An air cylinder's rod moves this part 15 mm, and it moves five needles lying under the barrel. Datum: rod axis at the rod's end face, z away from the barrel, y up, in mm.

- Rod: 5.95 in diameter, with an M3 thread in its end.
- Barrel, at the inner end of travel: from z=−3.5 to z=−35.5, 21 wide down to y=−13, with ears 32 wide down to y=−5. A wall stands at z=−35.5.
- Needles: 1.5 thick, heels at z=−25, pointing to −z. Three at y=−17, x=16, 11 and −13.5; two at y=−11.5, x=16 and −13.5. Together they push with up to 60 N.
- Stop screw: M6 at y=−9.5, adjustable, with a 7 mm head on the barrel side and a lock nut outside.
- Stay below the gripper's top plane, which at the outer end of travel crosses z=0 at y=6.6 and falls towards +z at 30° to the rod. Width up to 42.

Up to 60 °C. 1,000 a year.

The load path is an L: a flange across the rod's end and a tray back under the barrel. It is milled from 6061-T6 plate and anodised. A plastic would save mass but creep under the rod screw and the lock nut at 60 °C.

The tray is 34 mm long and ends 1.5 mm short of the wall. A pocket 24 mm wide clears the barrel by 0.5 mm below and 1.5 mm at each side. Three needles sit at the level of the 5.5 mm floor and two in the rails beside the pocket. Their holes are 1.55 mm wide, for adhesive, and 9 mm deep, and the hole's floor takes the thrust.

The flange is 5.5 mm thick, enough for the M6 thread without an insert. Across the countersunk rod hole it bends with 60 × 14.8 / 70 = 13 MPa. Its upper outer edge is bevelled to stay below the top plane.

The model, in FreeCAD:

```python
"""Needle carrier."""

import FreeCAD as App
import Part
from FreeCAD import Vector
from math import cos, radians, sin, tan

ANGLE = 30  # rod to the gripper's top plane
ROD_T = 15
BREAK = 0.5  # chamfer on the rails' edges along the pocket
LEAD = 0.3  # lead-in at the mouths of holes
POINT = 140  # angle of the drills
SIN, COS = sin(radians(ANGLE)), cos(radians(ANGLE))
JIG_POINT = 118
ROD_THREAD = 3
CARRIER_WIDTH, TRAY_LENGTH, FLANGE = 37, 34, 5.5
TRAY_UNDER, TRAY_FLOOR, TRAY_TOP = -19, -13.5, -8.5
POCKET_WIDTH, POCKET_RADIUS = 24, 3.5
BLEND = 0.5  # round the pocket's floor, and where the rails meet the flange
FLANGE_WIDTH, FLANGE_TOP, FLANGE_RADIUS = 21, 5, 3
SHOULDER_OUTER, SHOULDER_INNER = -4.5, -2.7
FLANGE_BEVEL = 1.8  # parallel to the gripper's top plane, and keeps the flange under it
ROD_SCREW_HOLE, ROD_SCREW_HEAD, ROD_SCREW_SINK = 3.2, 6.72, 0.2
NEEDLE_SEAT, NEEDLE_SEAT_DEPTH = 1.55, 9
LOW_T, HIGH_T = -2, 3.5
HIGH_ROW = (16, -13.5)  # across the carrier; the other carrier's needles pass between these
LOW_ROW = (*HIGH_ROW, 11)
STOP_Y = -9.5
STOP_THREAD = 6
COUNTERSINK = ROD_SCREW_HEAD + 2 * ROD_SCREW_SINK


def both_sides(half):
    """A closed outline from its right half, counter-clockwise; a corner is (x, y)."""
    return [*half, *[(-x, y) for x, y in reversed(half)]]


def polygon(points):
    """A face from its corners."""
    return Part.Face(Part.makePolygon([*points, points[0]]))


def turned(profile):
    """A solid of revolution about z from (radius, z) points."""
    face = polygon([Vector(r, 0, z) for r, z in profile])
    return face.revolve(Vector(0, 0, 0), Vector(0, 0, 1), 360)


def cone_depth(diameter, angle=POINT):
    return diameter / 2 / tan(radians(angle / 2))


def drilling(diameter, depth, mouth, point=POINT):
    """The room of a drilled hole from z = 0 down, with the drill's point and a chamfer at its mouth."""
    r = diameter / 2
    return turned([(0, 0), (r + mouth, 0), (r, -mouth), (r, -depth), (0, -depth - cone_depth(diameter, point))])


INNER_CHAMFERS = [(0, ROD_SCREW_HOLE, ROD_THREAD + 2 * LEAD), (STOP_Y, STOP_THREAD, STOP_THREAD + 2 * LEAD)]  # on the flange: y, hole, mouth
LOW_NEEDLES = [(across, LOW_T) for across in LOW_ROW]
HIGH_NEEDLES = [(across, HIGH_T) for across in HIGH_ROW]
FLANGE_OUTLINE = both_sides([
    (CARRIER_WIDTH / 2, TRAY_UNDER),
    (CARRIER_WIDTH / 2, SHOULDER_OUTER),
    (FLANGE_WIDTH / 2, SHOULDER_INNER),
    (FLANGE_WIDTH / 2, FLANGE_TOP),
])

carrier = polygon([Vector(x, y, 0) for x, y in FLANGE_OUTLINE]).extrude(Vector(0, 0, FLANGE))
corners = [e for e in carrier.Edges
           if abs(e.CenterOfMass.z - FLANGE / 2) < 0.01 and e.CenterOfMass.y > SHOULDER_OUTER - 0.01]
carrier = carrier.makeFillet(FLANGE_RADIUS, corners)
bevel = polygon([
    Vector(-FLANGE_WIDTH, FLANGE_TOP, FLANGE - FLANGE_BEVEL * COS / SIN),
    Vector(-FLANGE_WIDTH, FLANGE_TOP, FLANGE),
    Vector(-FLANGE_WIDTH, FLANGE_TOP - FLANGE_BEVEL, FLANGE),
]).extrude(Vector(2 * FLANGE_WIDTH, 0, 0))
carrier = carrier.cut(bevel)

# Tray, pocketed to pass the barrel
tray = Part.makeBox(CARRIER_WIDTH, TRAY_TOP - TRAY_UNDER, TRAY_LENGTH,
                    Vector(-CARRIER_WIDTH / 2, TRAY_UNDER, -TRAY_LENGTH))
carrier = carrier.fuse(tray).removeSplitter()
inner_edge = [e for e in carrier.Edges if (e.CenterOfMass - Vector(0, TRAY_TOP, 0)).Length < 0.01]
carrier = carrier.makeFillet(BLEND, inner_edge)
pocket = Part.makeBox(POCKET_WIDTH, -TRAY_FLOOR, 2 * TRAY_LENGTH,
                      Vector(-POCKET_WIDTH / 2, TRAY_FLOOR, -2 * TRAY_LENGTH))
pocket = pocket.makeFillet(POCKET_RADIUS, [e for e in pocket.Edges if abs(e.CenterOfMass.y - TRAY_FLOOR / 2) < 0.01])
pocket = pocket.makeFillet(BLEND, [e for e in pocket.Edges if abs(e.CenterOfMass.y - TRAY_FLOOR) < 0.01])
carrier = carrier.cut(pocket).removeSplitter()

# Chamfers on the rails, which run out short of the flange
run_outs = [Vector(side * (POCKET_WIDTH / 2 - BREAK), TRAY_TOP, -POCKET_RADIUS) for side in (1, -1)]
for place in run_outs:
    groove = polygon([
        place + Vector(-2 * BREAK, 0, 0),
        place + Vector(0, -2 * BREAK, 0),
        place + Vector(2 * BREAK, 0, 0),
    ]).extrude(Vector(0, 0, -TRAY_LENGTH))
    carrier = carrier.cut(groove)
for place in run_outs:
    carrier = carrier.cut(Part.makeCone(0, 2 * BREAK, 2 * BREAK, place - Vector(0, 2 * BREAK, 0), Vector(0, 1, 0)))

# The rod screw clamps the flange to the rod's end; the stop screw runs in the flange's own thread
for (y, hole, mouth), sink in zip(INNER_CHAMFERS, (COUNTERSINK, STOP_THREAD + 2 * LEAD)):
    screw_hole = turned([
        (0, 0),
        (mouth / 2, 0),
        (hole / 2, cone_depth(mouth - hole, JIG_POINT)),
        (hole / 2, FLANGE - cone_depth(sink - hole, 90)),
        (sink / 2, FLANGE),
        (0, FLANGE),
    ])
    carrier = carrier.cut(screw_hole.translated(Vector(0, y, 0)))

seat = drilling(NEEDLE_SEAT, NEEDLE_SEAT_DEPTH, LEAD).rotated(Vector(0, 0, 0), Vector(1, 0, 0), 180)
for x, t in LOW_NEEDLES + HIGH_NEEDLES:
    carrier = carrier.cut(seat.translated(Vector(x, t - ROD_T, -TRAY_LENGTH)))

result = carrier.removeSplitter()
Part.show(result)
```
